A drone's compass and satellite receiver stand on a thin mast, and this piece holds the mast upright on the deck. If the mast turns, the compass lies.

Datum: the mast's axis at the deck's top face.
- Mast: tube of 5 mm with a 1 mm wall. Its lower end is 12 mm up. A 1.5 mm cross hole along x, 23 mm up, takes a spring pin 10 mm long.
- Deck: 2 mm thick, with 3.6 mm holes at y = ±12. M3 x 12 screws go down into lock nuts 4 mm high underneath.
- A screw head, 5.7 mm across, lies on the deck 16 mm away along x.

The load at the top is about 20 g, 140 mm above the deck, at 5 g in any direction. We build 12 a year and have no moulds.

The load is small: 0.02 kg x 9.81 x 5 = 1 N, which bends the foot at the pin with 1 N x 117 mm = 0.12 N m. That is about 1 MPa, so printed PA12 is ample and needs no tool.

The body is a cone, 15 mm across at the deck and 9 mm at the top, 34 mm high. It grips the mast over 22 mm in a 5.1 mm bore, so the tube has little room to lean. The cross hole lies where the cone is 10.9 mm thick, which covers the whole pin. The pin stops the mast from turning or pulling out.

Two ears, 10 mm wide and 5.5 mm thick, take the screws. With the deck and nut they add up to 11.5 mm, so an M3 x 12 just fills the nut. The cone clears the neighbouring screw head by more than 5 mm.

A 3 mm hole continues below the bore, so the powder can be blown out.

CAD program (CadQuery, mm):

```python
"""Mast foot."""

import cadquery as cq

LOWER_Z, PLATE_T, HUB_GAP = 228, 2, 15
ROOT_Z = LOWER_Z + PLATE_T
UPPER_Z = ROOT_Z + HUB_GAP
DECK_Z = UPPER_Z + PLATE_T
M3_CLEAR = 3.4
LEAD_IN = 0.3
EAR_D = 10
MAST_D = 5
MAST_WALL = 1
MAST_FROM = 259
MAST_PLAY = 0.1
MAST_PIN, MAST_PINS = (1.5, 10), (270, 373.5)  # spring pins set the compass's heading
FOOT_D, FOOT_TOP_D, FOOT_H, FOOT_EAR_Y, FOOT_EAR_T = 15, 9, 34, 12, 5.5


ears = (
    cq.Workplane("XY")
    .slot2D(2 * FOOT_EAR_Y + EAR_D, EAR_D, 90)
    .pushPoints([(0, -FOOT_EAR_Y), (0, FOOT_EAR_Y)])
    .circle(M3_CLEAR / 2)
    .extrude(FOOT_EAR_T)
)
cone = (
    cq.Workplane("XZ")
    .polyline([(0, 0), (FOOT_D / 2, 0), (FOOT_TOP_D / 2, FOOT_H), (0, FOOT_H)])
    .close()
    .revolve(360, (0, 0), (0, 1))
)
bore = cq.Workplane("XY").circle(MAST_D / 2 - MAST_WALL).extrude(FOOT_H)
pin = (
    cq.Workplane("YZ", origin=(0, 0, MAST_PINS[0] - DECK_Z))
    .circle(MAST_PIN[0] / 2)
    .extrude(FOOT_D / 2, both=True)
)

foot = (
    ears.union(cone)
    .faces(">Z")
    .workplane(origin=(0, 0, FOOT_H))
    .cskHole(MAST_D + MAST_PLAY, MAST_D + MAST_PLAY + 2 * LEAD_IN, 90, depth=DECK_Z + FOOT_H - MAST_FROM)
    .cut(bore)
    .cut(pin)
)

result = foot
```
